A child's toy has a small water tank, and this part closes its filler neck. An adult or an older child pulls it off by hand at every filling and presses it back.

The neck's bore is 12.0 mm at the rim and narrows to 11.9 mm at 4.4 mm depth. The neck is 14.6 mm outside and stands in a 15 mm hole in the surrounding shell, which the cap should cover.

Water is drawn off slowly through a wick, so air has to get in. Even so, no water may run out when the toy lies upside down, with up to 26 mm of water over the neck's rim.

Plain water, room temperature. One per toy, 200,000 a year.

Sealing by hand pressure on a moulded bore calls for a soft material, so the cap is TPE, injection moulded.

The plug is 12.6 mm across, about 0.6 mm more than the bore, and 4.4 mm long. It is hollow with a 1.6 mm wall, so it yields inward under a thumb. Its end tapers to 11.6 mm and finds the bore by itself.

The head is 18.6 mm across, 1.8 mm beyond the hole all round, which hides the gap and gives fingernails an edge. Its rim is rounded by 1.1 mm.

Air enters through a 0.5 mm hole in the top. Surface tension holds 4 × 0.072 / 0.0005 = 576 Pa there, or 59 mm of water. With the cap's own 2.6 mm, at most 29 mm can stand over it. The hole widens inward, so the core's needle is stout at its root.

One hazard stands: the cap comes off by hand, and at 18.6 mm across and 7 mm high it is small enough for a small child to choke on. The toy must therefore be sold as not for children under three, with the small-parts warning on its pack.

The model, in CadQuery:

```python
"""Filler cap."""

import math
import cadquery as cq

FILLER_D = 14.6
CAP_D = 18.6
VENT_D = 0.5


def cone(d, z0, z1, draft):
    """A pin or hole along z, d across at z0, that widens by its draft toward z1."""
    grown = d + 2 * abs(z1 - z0) * math.tan(math.radians(draft))
    return cq.Solid.makeCone(d / 2, grown / 2, abs(z1 - z0), cq.Vector(0, 0, z0), cq.Vector(0, 0, z1 - z0))


def turned(points):
    """The solid that a profile of (radius, z) sweeps about z."""
    return cq.Workplane("XZ").polyline(points).close().revolve(360, (0, 0, 0), (0, 1, 0))


plug = FILLER_D / 2 - 1
cap = (
    turned([(0, 2.6), (CAP_D / 2, 2.6), (CAP_D / 2, 0), (plug, 0), (plug, -3.6), (plug - 0.5, -4.4), (plug - 1.5, -4.4), (plug - 1.6, 0.6), (0, 0.6)])
    .edges("%CIRCLE")
    .filter(lambda e: e.radius() > CAP_D / 2 - 0.1)
    .fillet(1.1)
    .cut(cq.Workplane(obj=cone(VENT_D, 2.6, 0, 15)))  # lets air in as the water goes, and is too fine to let water out
)

result = cap
```
